Upper half of the housing at the end of a drone's arm, this part carries the motor and, with a lower half, clamps the arm's 30 mm tube; 6,000 are needed a year, for use in pesticide spray. From the rotor's axis and the height of the tube's axis, the tube ends 43 mm inboard, the lower half, 72 mm round with a nose 38 mm wide reaching 44 mm outboard, has M3 threads 54 and 93 mm inboard, 22 mm to each side, and sends up two M3 screws 24 mm outboard, 20 mm to each side. It holds the motor's controller, which is fed by wires that come out of the tube. The motor, 72 mm across and spinning just above its foot, sits 9 mm up with four M3 threads on a 44 mm circle at 45 degrees to the arm, a 28 mm pilot 1.4 mm deep, a shaft screw under its middle and three leads entering 25 mm inboard, and lifts up to 110 N.

A cup, half a tube clamp and a flat motor seat in one thin piece suit die casting in A380 at 6,000 a year, with the screw holes drilled in a jig afterwards.

The clamp's wall rises above the motor's seat, so it stops 38 mm from the axis, 2 mm clear of the spinning bell. Its face stands 0.6 mm above the tube's axis, so the screws squeeze the tube before the halves can meet. Thrust pries on the 60 mm seat: 110 × 102 / 60 = 187 N at its outer end, under 100 N for each of the two nearest screws.

The floor is 3 mm thick. Its recess is 1.7 mm deep, 0.3 mm more than the pilot, so the motor sits on its flange alone. A hole in the middle clears the shaft's screw, and another lets the leads down. The walls have 2 degrees of draft outside and 3 inside, and paint guards the casting.

The part in FreeCAD (millimetres):

```python
"""Pod top."""

import math
import FreeCAD as App
import Part
from FreeCAD import Vector

CLEAR = {3: 3.4, 4: 4.5, 5: 5.5}  # clearance holes by thread
TUBE_D = 30
POD_D = 72
POD_WALL = 2.5
POD_TOP = 9
POD_DRAFT = 2
NOSE_W = 38
NOSE_X = 44
SADDLE_START, SADDLE_END, SADDLE_WALL, EAR_W, EAR_T, CLAMP_GAP = -102, -38, 3, 53, 5, 0.6
CLAMP_SCREWS = [(x, y) for x in (-93, -54) for y in (-22, 22)]
POD_SCREWS = [(24, -20), (24, 20)]
MOTOR_PCD = 44
PHASE_X = -25
PHASE_HOLE_D = 9
BEARING_D = 22
PILOT_D = 28
PILOT_H = 1.4
PILOT_GAP = 0.3  # under the pilot, so that the motor sits on its flange alone


def rod(d, start, end, draft=0):
    """A round boss or hole from one point to another; with draft it narrows toward its end."""
    way = Vector(*end) - Vector(*start)
    if draft:
        return Part.makeCone(d / 2, d / 2 - way.Length * math.tan(math.radians(draft)), way.Length, Vector(*start), way)
    return Part.makeCylinder(d / 2, way.Length, Vector(*start), way)


def posts(d, spots, z0, z1, draft=0):
    """Upright bosses or holes at the given (x, y)."""
    return [rod(d, (x, y, z0), (x, y, z1), draft) for x, y in spots]


def polar(r, angle):
    return r * math.cos(math.radians(angle)), r * math.sin(math.radians(angle))


def line(a, b):
    return Part.LineSegment(a, b).toShape()


def arc(center, r, start, end):
    """An arc in a level plane, from one angle to another."""
    points = [center + Vector(*polar(r, a), 0) for a in (start, (start + end) / 2, end)]
    return Part.Arc(*points).toShape()


def join_arcs(arcs):
    """A closed wire of the arcs, with straight lines where they do not meet."""
    edges = []
    for i, edge in enumerate(arcs):
        edges.append(edge)
        a = edge.valueAt(edge.LastParameter)
        following = arcs[(i + 1) % len(arcs)]
        b = following.valueAt(following.FirstParameter)
        if a.distanceToPoint(b) > 1e-5:
            edges.append(line(a, b))
    return Part.Wire(edges)


def block(size, at, corner, draft):
    """A block that stands on the point at, with rounded upright corners."""
    length, width, height = size
    x, y = length / 2 - corner, width / 2 - corner
    wires = []
    for z in (0, height):
        r = corner - z * math.tan(math.radians(draft))
        wires.append(join_arcs([
            arc(Vector(*at) + Vector(sx * x, sy * y, z), r, a, a + 90)
            for sx, sy, a in ((1, 1, 0), (-1, 1, 90), (-1, -1, 180), (1, -1, 270))
        ]))
    return Part.makeLoft(wires, True, True)


def turned_x(profile):
    """Revolves a profile of (x, radius) about X."""
    points = [Vector(x, 0, -r) for x, r in profile]
    face = Part.Face(Part.makePolygon(points + points[:1]))
    return face.revolve(Vector(0, 0, 0), Vector(1, 0, 0), 360)


MOTOR_SCREWS = [polar(MOTOR_PCD / 2, a) for a in (45, 135, 225, 315)]


def pod_plan(inset, z, draft):
    """The pod's outline at height z; the draft rounds the inner corners between the circle and the nose."""
    shrink = z * math.tan(math.radians(draft))
    r = POD_D / 2 - inset
    w = NOSE_W / 2 - inset
    corner = 6 - inset
    x = NOSE_X - inset - corner
    a = math.degrees(math.asin(w / r))
    neck = math.sqrt(r**2 - w**2)
    return join_arcs([
        arc(Vector(x, w - corner, z), corner - shrink, 0, 90),
        arc(Vector(neck, w, z), shrink, 270, 180 + a),
        arc(Vector(0, 0, z), r - shrink, a, 360 - a),
        arc(Vector(neck, -w, z), shrink, 180 - a, 90),
        arc(Vector(x, corner - w, z), corner - shrink, 270, 360),
    ])


def pod_cup(inset, height, draft):
    """The drafted pod with its top edge rounded; it starts just below the parting face."""
    cup = Part.makeLoft([pod_plan(inset, z, draft) for z in (CLAMP_GAP / 2, height)], True, True)
    return cup.makeFillet(1, [e for e in cup.Edges if e.BoundBox.ZMin > height - 0.01])


def pod_room(height, floor):
    """The hollow of a pod half: the controller's room, the wires' way and the tube's seat."""
    room = pod_cup(POD_WALL, height - floor, POD_DRAFT + 1)
    wires = block((22, 24, min(height - floor, 11) - 0.5), (SADDLE_END + 2, 0, 0), 2, POD_DRAFT + 1)
    seat = turned_x([(SADDLE_START - 60, 0), (SADDLE_START - 60, TUBE_D / 2), (SADDLE_END - SADDLE_WALL - 0.9, TUBE_D / 2), (SADDLE_END - SADDLE_WALL, 0)])
    return room.fuse(wires).fuse(seat).removeSplitter()


def pod_half(height, floor):
    """What the housing's upper and lower halves share: a cup and half the tube's clamp, open toward -Z. Its face stands back from the tube's axis, so that the screws squeeze the tube."""
    length = SADDLE_END - SADDLE_START
    half = pod_cup(0, height, POD_DRAFT)
    saddle = turned_x([(SADDLE_START, 0), (SADDLE_START + 0.7, TUBE_D / 2 + SADDLE_WALL), (SADDLE_END - 0.7, TUBE_D / 2 + SADDLE_WALL), (SADDLE_END, 0)])
    ears = block((length - 6, EAR_W, EAR_T), (SADDLE_START + length / 2 - 1.5, 0, 0), 5, POD_DRAFT)
    neck = block((18, 30, min(height, 14) - 0.5), (SADDLE_END + 1, 0, 0), 2, POD_DRAFT)
    half = half.fuse(neck).fuse(saddle).fuse(ears).removeSplitter()
    half = half.cut(pod_room(height, floor))
    for post in posts(7.5, POD_SCREWS, height - floor + 0.5, 0, draft=POD_DRAFT):
        half = half.fuse(post)
    below = Part.makeBox(200, 100, 50, Vector(-130, -50, CLAMP_GAP - 50))
    return half.cut(below).removeSplitter()


def make_pod_top():
    top = pod_half(POD_TOP, 3)
    top = top.cut(rod(PILOT_D + 0.4, (0, 0, POD_TOP), (0, 0, POD_TOP - PILOT_H - PILOT_GAP), draft=4))
    for x, d in ((PHASE_X, PHASE_HOLE_D), (0, BEARING_D - 3)):
        top = top.cut(rod(d + 0.5, (x, 0, POD_TOP), (x, 0, POD_TOP - 4), draft=4))
    for hole in posts(CLEAR[3], CLAMP_SCREWS + MOTOR_SCREWS, 0, POD_TOP) + posts(3, POD_SCREWS, 0, POD_TOP):
        top = top.cut(hole)
    return top.removeSplitter()


result = make_pod_top()
Part.show(result)
```
